Two shells join the nose of a car-charging connector to its cable and form the grip; this is the upper one, 20,000 a year. From the nose's axis at the shells' front (x back, y up, mm), the nose has a groove 53.2 across and 3.15 wide with a 2 mm O-ring, then a 63 mm flange with a flat at y = 28; the lower shell's edge runs at y = -7.5 to x = 45, climbs to (61, 7) and follows the grip 5 to 7 below its axis, with a lip 2 high and 1.85 inside the skin that rises to y = 0 beside the nose, and its two posts for 3.5 mm screws end at (25.5, 6), 12 to either side; the grip's axis bends down 42° at x = 68 and ends 102 further on in a cap 51.4 across, its 47.2 bore widening to 48.1 beyond 2.1 depth. It encloses 400 V cores outdoors, must keep out splashes, and bears drops and a 150 N sideways tug 29 mm beyond the grip's end.

Drops and live cores point to flame-retardant polycarbonate, injection moulded with walls of 3 mm that thicken to 3.9 at the tail. The tug bends the grip most where it is about 40 mm across. With both shells acting as one tube, 150 N x 107 mm / 3,200 mm³ gives 5 MPa, against a yield near 60.

At the front a 3 mm lip enters the nose's groove. Its 56.4 mm opening leaves the O-ring 1.6 mm, a squeeze of 20 %. The opening is only a half circle, so the shell drops straight over the nose. Two ribs end 0.1 mm above the flange's flat and stop the nose from turning.

Along the seam a 1.7 mm skirt covers the lower shell's lip, with a 0.4 mm gap for sealant. Two 7 mm posts meet the lower ones and take the screws in blind holes, so the back stays closed. At the tail, a little more than half of a round spigot, with a 48 mm bead, snaps into the cap.

The flanks carry a label field and a band, both 0.4 mm deep. They curve in below the axis, so side slides form them.

The part in CadQuery (millimetres):

```python
"""Upper handle."""

from math import cos, radians, sin, tan
import cadquery as cq

DRAFT = 0.6
SCREW_PILOT = {2.9: 2.4, 3.5: 2.9}  # thread-forming screws
WALL = 3
LIP_R = 28.2
KEY_Y = 28
KNEE_X, BEND, GRIP_L, TAIL_R = 68, 42, 102, 25.7
GRIP = cq.Plane((KNEE_X, 0, 0), xDir=(cos(radians(BEND)), -sin(radians(BEND)), 0), normal=(0, 0, 1))
TAIL = cq.Plane(GRIP.toWorldCoords((GRIP_L, 0)), xDir=(0, 0, -1), normal=GRIP.xDir)
HANDLE_SCREWS = [(25.5, -12), (25.5, 12)]
POST_Y, LAP, SKIRT, ROOM_FLARE = 6, 2, 1.7, 0.1
SEAM_Y, LABEL_AT, LABEL, BAND, MARK_DEPTH = -7.5, (24, 8), (35, 13), (2.6, 6.4), 0.4
SPIGOT_R, SPIGOT_L, BEAD_R = 23.5, 3.8, 24


def grip(along, up):
    return GRIP.toWorldCoords((along, up)).toTuple()[:2]


HANDLE = [(-16, 35.3, -16, -35.3, 70.6, 2, 3), (0, 35, 0, -35, 70, 2, 3), (16, 34.7, 17, -34.7, 69.4, 2, 3), (32, 34.3, 34, -34.6, 68.5, 2, 3),
          (45, 34, 44, -32.6, 64, 2.1, 3), (57, 31.2, 54, -29, 57, 2.3, 3), (68, 25.4, 64, -27, 49.5, 2.4, 3),
          (80, 16, 72, -29, 44, 2.4, 3), (*grip(17, 20.7), *grip(32, -18.8), 40.5, 2.4, 3),
          (*grip(38, 21.7), *grip(47, -19.3), 39, 2.4, 3), (*grip(58, 22.9), *grip(63, -19.9), 40, 2.3, 3),
          (*grip(73, 23.9), *grip(77, -20.4), 42.5, 2.2, 3), (*grip(83, 24.6), *grip(86.5, -20.6), 45.5, 2.1, 3),
          (*grip(91, 25.1), *grip(93, -25), 49, 2, 3.5),
          *((*grip(along, TAIL_R), *grip(along, -TAIL_R), 2 * TAIL_R, 2, 3.9) for along in (98, 104, 110))]
SEAM = [(-40, SEAM_Y), (45, SEAM_Y), (61, 7), grip(10, -7), grip(GRIP_L + 60, -4)]


def post(x, z, d, tip, root):
    """A drafted boss or core pin along y, d across at its tip."""
    length = abs(tip - root)
    return cq.Solid.makeCone(
        d / 2, d / 2 + length * tan(radians(DRAFT)), length,
        pnt=cq.Vector(x, tip, z), dir=cq.Vector(0, root - tip, 0),
    )


def beyond(plane):
    """All that lies on the normal's side of a plane."""
    return cq.Workplane(plane).rect(600, 600).extrude(300)


def section(x0, y0, x1, y1, width, n, wall, inset, room):
    """A section of the handle, inset from its skin; or of the room in the shell, which opens past the seam."""
    middle = cq.Vector(x0 + x1, y0 + y1, 0) * 0.5
    up = cq.Vector(x0 - x1, y0 - y1, 0) * 0.5
    up = up - up.normalized() * (wall if room else inset)
    across = cq.Vector(0, 0, width / 2 - (wall + 0.3 if room else inset))
    rays = [(cos(radians(a)), sin(radians(a))) for a in (range(-90, 91, 15) if room else range(0, 360, 15))]
    sizes = [(abs(u) ** n + abs(v) ** n) ** (1 / n) for u, v in rays]
    spots = [(u / size, v / size) for (u, v), size in zip(rays, sizes)]
    if room:
        left, right = [[(-past, way * (1 + past * ROOM_FLARE)) for past in (0.3, 0.6)] for way in (-1, 1)]
        spots = left[::-1] + spots + right
    points = [middle + up * u + across * v for u, v in spots]
    curve = cq.Edge.makeSpline(points, periodic=not room, parameters=list(range(len(points) + (not room))))
    return cq.Wire.assembleEdges([curve, cq.Edge.makeLine(points[-1], points[0])] if room else [curve])


def handle_body(inset=0, room=False):
    rows = HANDLE
    for _ in range(2):  # cutting the corners between sections smooths the skin
        rows = [rows[0], *([p + (q - p) * f for p, q in zip(a, b)] for a, b in zip(rows, rows[1:]) for f in (0.25, 0.75)), rows[-1]]
        del rows[1], rows[-2]
    return cq.Workplane(obj=cq.Solid.makeLoft([section(*row, inset, room) for row in rows]))


def below_seam(lift=0):
    """All that lies on the lower shell's side of the seam."""
    outline = cq.Sketch().polygon([*SEAM[::-1], (SEAM[0][0], -150), (SEAM[-1][0], -150), SEAM[-1]])
    for corner, radius in zip(SEAM[1:4], (11, 3, 20)):
        outline = outline.reset().vertices(cq.selectors.NearestToPointSelector((*corner, 0))).fillet(radius)
    wire = outline.reset().faces().val().outerWire()
    if lift:
        wire = wire.offset2D(lift, "arc")[0]
    return cq.Workplane(obj=wire).toPending().extrude(80, both=True)


def within_seam(inset):
    """The seam's outline as seen along y, inset from the skin."""
    corners = [(-4, SEAM_Y), *SEAM[1:4], grip(GRIP_L + 2, -5)]
    line = cq.Wire.makePolygon([cq.Vector(*corner) for corner in corners])
    skin = handle_body().val()
    left = []
    for k in range(21):
        p = line.positionAt(k / 20)
        ray = cq.Edge.makeLine(p, p - cq.Vector(0, 0, 80)).intersect(skin)
        left.append((p.x, sum(edge.Length() for edge in ray.Edges()) - inset))
    right = [(x, -z) for x, z in left]
    return (
        cq.Workplane("XZ")
        .spline(left)
        .lineTo(*right[-1])
        .spline(right[-2::-1], includeCurrent=True)
        .close()
        .extrude(100, both=True)
    )


def lap_band():
    """The lower shell's lip, which lies inside the upper shell's skirt and rises to the axis beside the nose."""
    return (
        below_seam(LAP)
        .cut(below_seam(-1))
        .union(cq.Workplane(origin=(0, SEAM_Y / 2, 0)).box(2 * (WALL + 1.2), -SEAM_Y, 80))
        .cut(beyond(cq.Plane.named("YZ", (grip(GRIP_L - 2, -5)[0], 0, 0))))
        .intersect(within_seam(SKIRT))
    )


def handle_blank(ribs):
    """The whole handle."""
    nose = cq.Plane((WALL, LIP_R, 0), xDir=(0, 0, 1), normal=(cos(radians(1)), -sin(radians(1)), 0))
    room = handle_body(room=True).intersect(beyond(nose))
    for rib in ribs:
        room = room.cut(rib)
    # lip round the nose
    room = room.union(cq.Workplane("YZ", origin=(-1, 0, 0)).circle(LIP_R).extrude(WALL + 1))
    # spigot and bead for the tail cap
    spigot = (
        cq.Workplane(cq.Plane(TAIL.origin, xDir=TAIL.xDir, normal=GRIP.yDir * -1))
        .polyline([(0, -1), (SPIGOT_R, -1), (SPIGOT_R, 2), (BEAD_R, 2.2), (BEAD_R, 2.6), (SPIGOT_R - 0.1, SPIGOT_L), (0, SPIGOT_L)])
        .close()
        .revolve(360, (0, 0, 0), (0, 1, 0))
    )
    return (
        handle_body()
        .intersect(beyond(cq.Plane.named("YZ")))
        .cut(beyond(TAIL))
        .union(spigot)
        .cut(room)
    )


# band along the seam, label field
marks = (
    below_seam(BAND[1])
    .cut(below_seam(BAND[0]))
    .intersect(
        cq.Workplane()
        .polyline([(2.5, 30), (2.5, -30), grip(GRIP_L - 8, -30), grip(GRIP_L - 8, 60)])
        .close()
        .extrude(40, both=True)
    )
    .union(cq.Workplane().center(*LABEL_AT).slot2D(*LABEL).extrude(40, both=True))
    .cut(handle_body(MARK_DEPTH))
)
keys = [
    cq.Workplane("XZ", origin=(WALL + 1, 34, z)).rect(3.4, 2.2).extrude(34 - (KEY_Y + 0.1), taper=1)
    for z in (-8, 8)
]
shell = (
    handle_blank([*keys, *(post(x, z, 7, POST_Y, 35) for x, z in HANDLE_SCREWS)])
    .cut(below_seam(0.4))
    .cut(lap_band())
    .cut(marks)
)
for x, z in HANDLE_SCREWS:
    shell = shell.cut(post(x, z, SCREW_PILOT[3.5] - 0.6, 29, POST_Y))

result = shell
```
